- Cover of a portable battery. It presses a gasket on the tub below and carries the handle.
- Datum: middle of the tub's floor, at its underside; x front to back, z up.
- Tub: 210 long in x. Its two x sides, 2 mm thick, are 298 wide in y; between them the end walls stand back at y ±135, and the rim reaches y ±146. The rim's top is at z 171. A 6 mm foam gasket is to be squeezed to 4.
- M4 threads in both x sides at y ±142, z 40, 100 and 150; M5 thumb screws in the rear at y ±142, z 17. Shims of 0.5 mm, 13 wide, are bonded on the sides round these holes.
- The rim has 4.5 mm holes at x ±70, y ±141, for drawing the cover down.
- Handle: two M6 screws at y ±75 on top, over a 3 mm doubler. Lift: 300 N.
- A charge gauge, 34 × 14, shows in front at y 12, z 158.
- A cable gland, 35 mm over corners, leaves the -y end at x -25, z 146.
- The tray leaves 214 mm in x.
- Wet, hard use. 100 a year.

Hard use and little room point to thin, tough sheet: 1 mm of 304. Folded to a U with 211 mm inside, it slides over the tub with 0.5 mm a side, which the shims fill under the screws, and is 213 outside, inside the tray's 214.

The top's underside lies at 175, which leaves the gasket its 4 mm over the rim. The sides reach down to z 9, so the M4 screws and thumb screws pass through them. A thin top would bulge between the screws, so each open end gets a 14 mm lip, folded before the sides: once those stand 167 mm high, a press brake would need a punch some 240 mm tall to reach between them. A 42 mm cut in one lip clears the gland, however its nut stops.

Four 3 mm holes take flush clinch studs, which pass through the rim. Nuts below draw the shell down until the side holes line up; the foam would otherwise hold it too high.

The handle's load goes through the doubler towards the two folds. A 35 × 15 window shows the gauge.

CAD program (build123d, mm):

```python
"""Battery shell. A lip at each end stiffens the top over the gasket."""

from build123d import *

SKIN_T = 1  # the shell's sheet
CASE_L = 213
CASE_W = 298
CASE_H = 176
CASE_LIP = 14
SHELL_FOOT, SHELL_PLAY = 9, 0.5  # inside the tray; each side, over the tub's rim
SHELL_STUDS = [(x, y) for x in (-70, 70) for y in (-141, 141)]
STUD_D = 3
GLAND_ROOM = 42  # the lip clears the gland's cap nut, however that stops
TUB_SIDE_T = 2
CASE_SCREWS = [(s * 142, z) for s in (-1, 1) for z in (40, 100, 150)]  # like the locks, they lie outside the tub's end walls
CASE_LOCKS = [(s * 142, 17) for s in (-1, 1)]
CASE_GLAND, GAUGE_AT, GAUGE_SIZE = (-25, 146), (12, 158), (34, 14)
HANDLE_HOLES = 150
CLEAR = {3: 3.4, 4: 4.5, 5: 5.5, 6: 6.6, 8: 9}
X, Y, Z = Vector(1, 0, 0), Vector(0, 1, 0), Vector(0, 0, 1)
LOW = (Align.CENTER, Align.CENTER, Align.MIN)
CUT = Mode.SUBTRACT


def outline(points, radius=0, plane=Plane.XY):
    with BuildSketch(plane) as sketch:
        Polygon(*points, align=None)
        if radius:
            fillet(sketch.vertices(), radius)
    return sketch.sketch


def folded(points, t, plane, inside=None):
    """Section of sheet that lies left of the points; the bends' inside radius is one thickness, unless it is given."""
    face, inside = [Vector(p) for p in points], inside or t
    left = [Z.cross(b - a).normalized() for a, b in zip(face, face[1:])]
    back = [p + (m + n) * (t / (1 + m.dot(n))) for p, m, n in zip(face, [left[0], *left], [*left, left[-1]])]
    with BuildSketch(plane) as section:
        Polygon(*face, *back[::-1], align=None)
        for k in range(1, len(face) - 1):
            outer, inner = (face[k], back[k]) if left[k - 1].cross(left[k]).Z > 0 else (back[k], face[k])
            for corner, radius in ((outer, inside + t), (inner, inside)):
                fillet(section.vertices().sort_by_distance(corner)[0], radius)
    return section.sketch


def rod(d, start, end, points=((0, 0),), plane=Plane.XY, mode=Mode.ADD):
    with Locations(plane.offset(min(start, end))):
        with Locations(*points):
            Cylinder(d / 2, abs(end - start), align=LOW, mode=mode)


def bore(d, start, end, points=((0, 0),), plane=Plane.XY):
    rod(d, start, end, points, plane, CUT)


def slab(length, width, start, end, at=(0, 0), radius=0, mode=Mode.ADD):
    corners = [(at[0] + a * length / 2, at[1] + b * width / 2) for a, b in ((-1, -1), (1, -1), (1, 1), (-1, 1))]
    extrude(outline(corners, radius, Plane.XY.offset(start)), end - start, dir=Z, mode=mode)


TUB_SIDE = CASE_L / 2 - SKIN_T - SHELL_PLAY
TUB_IN = TUB_SIDE - TUB_SIDE_T


def gauge_window(play, plane, depth):
    with BuildSketch(plane) as window:
        with Locations(GAUGE_AT):
            RectangleRounded(GAUGE_SIZE[0] + play, GAUGE_SIZE[1] + play, 3)
    extrude(window.sketch, depth, mode=CUT)


HANDLE_SCREWS = [(0, s * HANDLE_HOLES / 2) for s in (-1, 1)]

side, top, t = CASE_L / 2, CASE_H, SKIN_T
with BuildPart() as shell:
    extrude(folded([(side, SHELL_FOOT), (side, top), (-side, top), (-side, SHELL_FOOT)], t, Plane.XZ), CASE_W / 2, both=True)
    for s in (-1, 1):
        slab(2 * TUB_IN - 1, 8, top - t, top, (0, s * CASE_W / 2), mode=CUT)
        lip = [(CASE_W / 2, top - CASE_LIP), (CASE_W / 2, top), (CASE_W / 2 - 10, top)]
        extrude(folded(lip, t, Plane((0, 0, 0), Y * s, X * s)), TUB_IN - 2, both=True)
    bore(CLEAR[4], -CASE_L, CASE_L, CASE_SCREWS, Plane.YZ)
    bore(CLEAR[6], 0, CASE_L, CASE_LOCKS, Plane.YZ)
    bore(CLEAR[6], top - t, top, HANDLE_SCREWS)
    bore(STUD_D, top - t, top, SHELL_STUDS)
    bore(GLAND_ROOM, 0, CASE_W, [CASE_GLAND], Plane.XZ)
    gauge_window(1, Plane.YZ, -CASE_L)

result = shell.part
```
